A cross pin of 45 mm diameter joins a fork to a heavy shaft, and this part holds the pin in at its plain end. The fork's steel ear there has a flat outer face 65 mm wide, with a 45 mm bore in the middle of that width and its end rounded to a 44 mm radius about the bore. The pin's end stops 1 mm below that face and has an M12 thread in its middle, 30 mm deep. An M12 x 35 countersunk screw pulls the pin with 40 kN, so that its shoulder at the other ear clamps the bearings; the part has to pass this pull into the ear. The joint swings close to people's hands during service, so nothing should stick out that catches. It is used indoors, 720 a year.

The screw's 40 kN has to bridge the bore and land on the ear, so this is a thick washer. At 58 mm diameter, with a 1 mm chamfer underneath, it bears on a ring from 45 to 56 mm. That is 873 mm², or 46 N/mm², which the steel ear stands well. It also stays on the ear's 65 mm wide flat, with 3.5 mm to spare on each side.

It is 10 mm thick. The countersink opens to 26.9 mm, so the screw's head sits flush, and 3.3 mm of straight 13.5 mm hole is left under it. The outer edge has a 2 mm chamfer for the sake of hands and sleeves.

Because the pin stops 1 mm short, the cap always seats on the ear and never on the pin. C45 bar is turned and parted off in one chucking, then blackened.

CAD program (FreeCAD, mm):

```python
"""Pin cap."""

import FreeCAD as App
import Part
from FreeCAD import Vector

EDGE = 1
CLEARANCE = {3: 3.4, 4: 4.5, 5: 5.5, 6: 6.6, 8: 9, 10: 11, 12: 13.5, 16: 17.5, 20: 22, 24: 28}
CAP_D = 58
CAP_T = 10
SINK_M12 = 26.9

piece = Part.makeCylinder(CAP_D / 2, CAP_T)
piece = piece.makeChamfer(EDGE, [e for e in piece.Edges if abs(e.CenterOfMass.z) < 1e-4])
piece = piece.makeChamfer(2, [e for e in piece.Edges if abs(e.CenterOfMass.z - CAP_T) < 1e-4])

sink_depth = (SINK_M12 - CLEARANCE[12]) / 2
hole = Part.makeCylinder(CLEARANCE[12] / 2, CAP_T)
sink = Part.makeCone(CLEARANCE[12] / 2, SINK_M12 / 2, sink_depth, Vector(0, 0, CAP_T - sink_depth))

result = piece.cut(hole).cut(sink)
Part.show(result)
```
